Coloured armour for one side of a toy robot's thigh. It hides the leg's plain housing, stays on in play, and comes off with a thin blade for repair.

From the hip pin, x runs out along the thigh, z up, and y sideways from the thigh's middle plane:

- The thigh's side is flat at y 6, with a 1.6 mm wall. Up to x 25 a round hip drum stands out to y 12.5.
- Two pegs, 2.6 mm, at x 28, z −13 and x 53, z −14, reach y 14.6.
- A slot through the wall spans x 49.8 to 56.2 and z −19.45 to −17.45.
- The cover for the far side meets this one at y 0, above the thigh, whose top is at z 10 to 11.5.
- The hip frame sweeps out to x 8, and the shin in to about x 83.5.

600,000 a year; indoor use, knocks from beads and hands.

A visible, lightly loaded shell in this quantity is a moulded ABS part. It is an open half shell with 1.6 mm walls, so the core pulls out sideways.

The side stands at y 15.2, which leaves 1.1 mm over the hip drum. The outline stops short of x 83, clear of the shin.

Two 5.2 mm sockets seat on the thigh's flat face and take the pegs with 0.15 mm of play. They locate the cover, so the catch only has to hold it.

The catch is a tongue 6 mm wide and 1.3 mm thick. Its 0.55 mm barb drops behind the thigh's wall, and the slot leaves 0.65 mm above the tongue to lift it. Over about 9.3 mm of free length that strains the ABS by 1.5 × 1.3 × 0.55 / 9.3² = 1.2%. A slide from below forms the barb, from the same side as the blade that releases it.

The model, in CadQuery:

```python
"""Thigh cover right. It lies on the -y side of the thigh's middle plane, so the brief's y values are negative here."""

import math
import cadquery as cq

WALL = 1.6
DRAFT = 1.0
PEG_PLAY = 0.15
BARB = 0.55
THIGH_HALF = 6
COVER_HALF = 15.2
COVER_PEGS, COVER_PEG = [(28, -13), (53, -14)], 2.6
COVER_TONGUE = (50, -19.4, 56, -18.1)
# The edge is made of overlapping convex outlines (x, z[, corner radius]), so its inner corners stay sharp under draft
COVER_EDGE = [(9, -8, 14), (15, -22, 5), (39, -23.8), (41, -23.8), (62, -21), (74, -17, 2), (83, 7, 3), (80, 19), (42.6, 19), (17, 7, 14)]
COVER_EDGE_FOOT = [(33, -21), (37, -26), (45, -26), (49, -20)]
COVER_EDGE_TOP = [(31, 11.5), (60, 11.5), (60, 19), (36, 19)]


def lean(height, draft=DRAFT):
    return abs(height) * math.tan(math.radians(draft))


def peg(at, d, y0, y1, draft=DRAFT):
    """A round boss or core pin along y, d across at y0, with draft towards y1."""
    height = abs(y1 - y0)
    direction = cq.Vector(0, math.copysign(1, y1 - y0), 0)
    return cq.Solid.makeCone(d / 2, d / 2 - lean(height, draft), height, cq.Vector(at[0], y0, at[1]), direction)


def facets(points, wall=0):
    """The faceted body spanned by points and their mirror images across y; with wall, the room inside it."""
    points = [cq.Vector(*p) for p in points]
    points += [cq.Vector(p.x, -p.y, p.z) for p in points if p.y]

    # Outward normal and distance of each facet
    planes = []
    for a in points:
        for b in points:
            for c in points:
                normal = (b - a).cross(c - a)
                if normal.Length < 1e-6:
                    continue
                normal = normal.normalized()
                distance = normal.dot(a)
                if all(normal.dot(p) < distance + 1e-6 for p in points) and all((normal - n).Length > 1e-6 for n, _ in planes):
                    planes.append((normal, distance))
    planes = [(n, d - wall) for n, d in planes]

    # Corners where three facets meet
    corners = []
    for i, (a, p) in enumerate(planes):
        for j, (b, q) in enumerate(planes[:i]):
            for c, r in planes[:j]:
                det = a.dot(b.cross(c))
                if abs(det) < 1e-7:
                    continue
                corner = (b.cross(c) * p + c.cross(a) * q + a.cross(b) * r) * (1 / det)
                if all(n.dot(corner) < d + 1e-7 for n, d in planes) and all((corner - other).Length > 1e-5 for other in corners):
                    corners.append(corner)

    faces = []
    for normal, distance in planes:
        rim = [c for c in corners if abs(normal.dot(c) - distance) < 1e-6]
        if len(rim) > 2:
            on = cq.Plane(origin=sum(rim, cq.Vector()) * (1 / len(rim)), normal=normal)
            rim.sort(key=lambda c: math.atan2(on.toLocalCoords(c).y, on.toLocalCoords(c).x))
            faces.append(cq.Face.makeFromWires(cq.Wire.makePolygon(rim, close=True)))
    return cq.Solid.makeSolid(cq.Shell.makeShell(faces))


def cover_bodies(wall):
    """The outside of both thigh covers, run on past their edge, or with wall the room in them."""
    bodies = [[(-10, 0, 15.4), (67, 0, 15.4), (-10, 12, 14.7), (55, 12, 14.7), (67, 8, 14.6), (-10, COVER_HALF, 11), (51, COVER_HALF, 11), (59, COVER_HALF, 3), (70, 8, 4), (71, 0, 4),
               (-10, COVER_HALF, -45), (59, COVER_HALF, -45), (70, 8, -45), (71, 0, -45)],
              [(60, 0, 13.9), (102, 0, 13.9), (60, 6.8, 13.5), (102, 6.8, 13.5), (60, 8.2, 12), (102, 8.2, 12), (60, 8.2, -45), (102, 8.2, -45)],
              [(38, 0, 17.4), (72, 0, 17.4), (39, 8, 17.1), (71, 6, 17.1), (35, 10, 11), (74, 6.5, 11), (34, 0, 11), (75, 0, 11), (50, 0, 2)]]
    return [facets(b, wall) for b in bodies]


def cover_edge():
    """The drafted block that trims the cover to its edge."""
    outline = cq.Sketch().polygon([c[:2] for c in COVER_EDGE + COVER_EDGE[:1]])
    for x, z, radius in [c for c in COVER_EDGE if len(c) == 3]:
        outline = outline.reset().vertices(cq.NearestToPointSelector((x, z, 0))).fillet(radius)
    block = cq.Workplane("XZ").placeSketch(outline.reset()).extrude(20, taper=DRAFT)
    for corners in (COVER_EDGE_FOOT, COVER_EDGE_TOP):
        block = block.union(cq.Workplane("XZ").polyline(corners).close().extrude(20, taper=DRAFT))
    return block


def make_thigh_cover_right():
    cover = cq.Workplane("XY")
    for body in cover_bodies(0):
        cover = cover.union(cq.Workplane(obj=body)) if cover.solids().size() else cq.Workplane(obj=body)
    cover = cover.union(
        cq.Workplane("XZ")
        .workplane(offset=COVER_HALF - 1)
        .polyline([(37.6, -27), (44.4, -27), (44.4, 2), (42.5, 5), (39.5, 5), (37.6, 2)])
        .close()
        .extrude(1.9, taper=20)
    )
    for room in cover_bodies(WALL):
        cover = cover.cut(cq.Workplane(obj=room))
    cover = cover.cut(cq.Workplane("XY").box(20, THIGH_HALF + 0.4, 42, centered=False).translate((60, -THIGH_HALF - 0.4, -30)))
    cover = cover.intersect(cover_edge())

    for at in COVER_PEGS:
        cover = cover.union(cq.Workplane(obj=peg(at, 5.2, 1 - COVER_HALF, -THIGH_HALF)))
    for at in COVER_PEGS:
        cover = cover.cut(cq.Workplane(obj=peg(at, COVER_PEG + PEG_PLAY, 1 - THIGH_HALF, -COVER_HALF - 0.5, 0.5)))

    # A tongue snaps behind the thigh's wall; a blade lifts it from below
    x0, z0, x1, z1 = COVER_TONGUE
    catch = WALL - THIGH_HALF + 0.05
    tongue = (
        cq.Workplane("ZX", origin=((x0 + x1) / 2, 1 - COVER_HALF, (z0 + z1) / 2))
        .rect(z1 - z0, x1 - x0)
        .extrude(catch + 1.8 + COVER_HALF - 1, taper=0.55)
    )
    barb = (
        cq.Workplane("YZ")
        .workplane(offset=x0 + 0.3)
        .polyline([(catch + 0.05, z0 + 0.2), (catch + 0.05, z0 - BARB), (catch + 0.5, z0 - BARB), (catch + 1.7, z0 + 0.2)])
        .close()
        .extrude(x1 - x0 - 0.6)
    )
    return cover.union(tongue).union(barb)


result = make_thigh_cover_right()
```
